- Red emergency stop on top of a robotic mower. A slap moves it 4 mm down and two magnets report it. 100,000 a year, outdoors in sun and rain.
- Datum: the axis of the return spring, at the spring's lower seat. Forward and up are positive.
- The spring is 10.4 mm outside and 8.8 inside. Its upper end lies at 24 mm, and it pushes with 3.6 to 5.4 N.
- A guide bore of 7 mm runs down the axis to a floor at -10 mm, which ends the stroke.
- The cover's opening has corners at (±16, 22), (±31, 9) and (±12, -21), radii 3, and is 0.5 mm larger all round. The cover's underside there, at 17 mm, holds the button in. There is 3.2 mm of room outside the corners.
- Two magnets, 5 x 3 mm, at (±17, 7), lower faces at 5.2 mm.
- The cover's top lies at about 25 mm; the button must stand proud of it.
- Worst slap: 150 N.

The button has to be found by hand, guided, and kept in by the cover. I mould it in ASA, which keeps its colour in sunlight.

The body follows the opening's six corners and rises to 28.5 mm, 3 to 4 mm proud at the front, and slopes down until it is nearly flush at the rear. A flange 2.5 mm wide and 2 mm thick sits under the cover and keeps the button captive; the gate is hidden there.

A central stem, 6.6 mm at its foot, runs in the 7 mm bore and ends at -6 mm, so it lands on the floor after 4 mm. Its cored foot has 17 mm², so a slap of 150 N on the axis gives 9 MPa. One that lands 10 mm off the axis also bends the stem with 1500 N·mm, which the bore may have to hold alone. With a 3.6 mm core and no pin, 30 mm³ at the bore's mouth, 4 mm up the pressed stem, would make that 50 MPa, and 39 mm³ at a root of 7.4 mm would make it 38 MPa; ASA yields at about 45 MPa. So a hardened stainless pin, 4 x 28 mm, is glued into the core with epoxy, which fills the taper from 4.6 mm at the foot to 4.1 mm at the root; even alone the pin bears the bending, at 240 MPa. Pushed home, it ends 2 mm short of the foot, so the stem always lands first. From 6 mm upward the stem thickens, to 8.2 mm at its root, where the pin ends; it still clears bore and spring. The bending makes 30 MPa there, and the slap's own push adds 4. A 12 mm boss round it seats the spring.

Two 8 mm legs carry the magnets, glued into sockets of 5.1 mm. Stem and legs are cored, which limits sink marks in the 2.5 mm roof. The side walls are 2 mm.

The part in build123d (millimetres):

```python
"""Stop button, drawn in its place on the mower: the brief's datum lies at (0, -142, 246), -y is forward and z is up."""

import math
from build123d import *

THIN = 2.5  # roof
DRAFT = 1
SMALL_COVE = 1
SIDE = Plane.YZ
PILOT = 2.8
MAGNET_T = 3
MAGNET_SEAT = 5.1
STOP = [(16, -164, 3), (31, -151, 3), (12, -121, 3)]
STOP_ROOF = [(-170, 274.5), (-147, 274.5, 30), (-110, 269)]
STOP_Y = -142
STOP_CUP = 270
STOP_COLLAR = 263
STOP_MAGNET = (17, -149)
STOP_MAGNET_Z = 251.2
STOP_SEAT = 246


def slope(degrees):
    return math.tan(math.radians(degrees))


def whole(half):
    """A half outline and its mirror image."""
    return [*half, *((-c[0], *c[1:]) for c in reversed(half) if c[0])]


def both(spots):
    """Each spot on the left and on the right."""
    return [(side * s[0], *s[1:]) for s in spots for side in (1, -1)]


def outline(corners, z=0, inset=0, at=Plane.XY):
    """The sketch of an outline at height z over the plane, moved inward by inset."""
    points = [Vector(c[0], c[1], z) for c in corners]
    hand = math.copysign(1, sum(a.X * b.Y - a.Y * b.X for a, b in zip(points, points[1:] + points[:1])))
    turns = []
    for k, (p, corner) in enumerate(zip(points, corners)):
        a, b = (p - points[k - 1]).normalized(), (points[(k + 1) % len(points)] - p).normalized()
        p += Vector(-a.Y - b.Y, a.X + b.X) * (hand * inset / (1 + a.dot(b)))
        if len(corner) > 2 and corner[2]:
            radius = max(corner[2] - inset * hand * math.copysign(1, a.cross(b).Z), 0.3)
            half = math.acos(a.dot(b)) / 2
            turns.append([p - a * radius * math.tan(half), p + (b - a).normalized() * radius * (1 / math.cos(half) - 1), p + b * radius * math.tan(half)])
        else:
            turns.append([p])
    edges = []
    for turn, following in zip(turns, turns[1:] + turns[:1]):
        edges += [Edge.make_three_point_arc(*turn)] if len(turn) == 3 else []
        edges.append(Edge.make_line(turn[-1], following[0]))
    return at * Face(Wire(edges))


def lofted(*sketches, ruled=True):
    return Solid.make_loft([s.outer_wire() for s in sketches], ruled)


def block(corners, start, end, inset=0, draft=DRAFT, at=Plane.XY):
    """An outline drawn from start to end; it narrows on the way by the draft."""
    if not draft:
        return Solid.extrude(outline(corners, start, inset, at), at.z_dir * (end - start))
    return lofted(outline(corners, start, inset, at), outline(corners, end, inset + abs(end - start) * slope(draft), at))


def post(x, y, start, end, d, draft=DRAFT, at=Plane.XY):
    """A round boss or core pin, d across at start; it narrows toward end by the draft."""
    plane = Plane(at.from_local_coords((x, y, start)), at.x_dir, at.z_dir * math.copysign(1, end - start))
    long = abs(end - start)
    return Solid.make_cone(d / 2, d / 2 - long * slope(draft), long, plane) if draft else Solid.make_cylinder(d / 2, long, plane)


def pilot(x, y, start, end, d=PILOT, at=Plane.XY):
    """A cored hole, d across at start; it narrows toward end by half a degree."""
    return post(x, y, start, end, d, 0.5, at)


def under(line, drop=0, reach=260):
    """All that lies under a line (y, z) seen from the side."""
    return block([*((c[0], c[1] - drop, *c[2:]) for c in line), (line[-1][0], -20), (line[0][0], -20)], -reach, reach, draft=0, at=SIDE)


def sharp_edges(solid, inside, where=lambda middle: True):
    """The edges at which two faces meet in a sharp inside corner, or in an outside one; where picks them by their middles."""
    beside = {}
    for face in solid.faces():
        for edge in face.edges():
            beside.setdefault(edge, []).append(face.normal_at(edge @ 0.5))
    corners = [(edge, *normals) for edge, normals in beside.items() if len(normals) == 2 and where(edge @ 0.5)]
    return [edge for edge, a, b in corners if a.get_angle(b) > 45 and solid.is_inside(edge @ 0.5 + (a - b) * 0.05) == inside]


def coved(room, radius, where):
    """A room with its edges rounded: cut from a body, it leaves round inside corners."""
    return room.solid().fillet(radius, sharp_edges(room.solid(), False, where))


corners, legs = whole(STOP), both([STOP_MAGNET])
with BuildPart() as button:
    loft([outline(corners, STOP_COLLAR), outline(corners, STOP_ROOF[0][1] - 2, 0.3), outline(corners, STOP_ROOF[0][1] + 0.5, 2)], ruled=True)
    add(under(STOP_ROOF), mode=Mode.INTERSECT)
    extrude(outline(corners, STOP_COLLAR - 2, -2.5), 2, dir=(0, 0, 1))  # flange under the cover
    add(coved(block(corners, STOP_COLLAR - 2, 280, 2) & under(STOP_ROOF, THIN), SMALL_COVE, lambda p: p.Z > STOP_CUP - 2), mode=Mode.SUBTRACT)
    inside = [post(0, STOP_Y, STOP_SEAT - 6, 280, 6.6, -0.8), post(0, STOP_Y, STOP_SEAT + 4, 280, 6.8, -2), post(0, STOP_Y, STOP_CUP, 280, 12, -DRAFT), *(post(x, y, STOP_MAGNET_Z, 280, 8, -DRAFT) for x, y in legs)]
    add([boss & under(STOP_ROOF, 1) for boss in inside])  # stem and its thicker root, spring seat and the magnets' legs
    add([pilot(0, STOP_Y, STOP_SEAT - 6, STOP_CUP, 4.62), *(pilot(x, y, STOP_MAGNET_Z, STOP_CUP + 1, 4) for x, y in legs)], mode=Mode.SUBTRACT)  # a steel pin, 4 x 28, is glued into the stem's core
    add([post(x, y, STOP_MAGNET_Z + MAGNET_T, STOP_MAGNET_Z, MAGNET_SEAT, -DRAFT) for x, y in legs], mode=Mode.SUBTRACT)

result = button.part
```
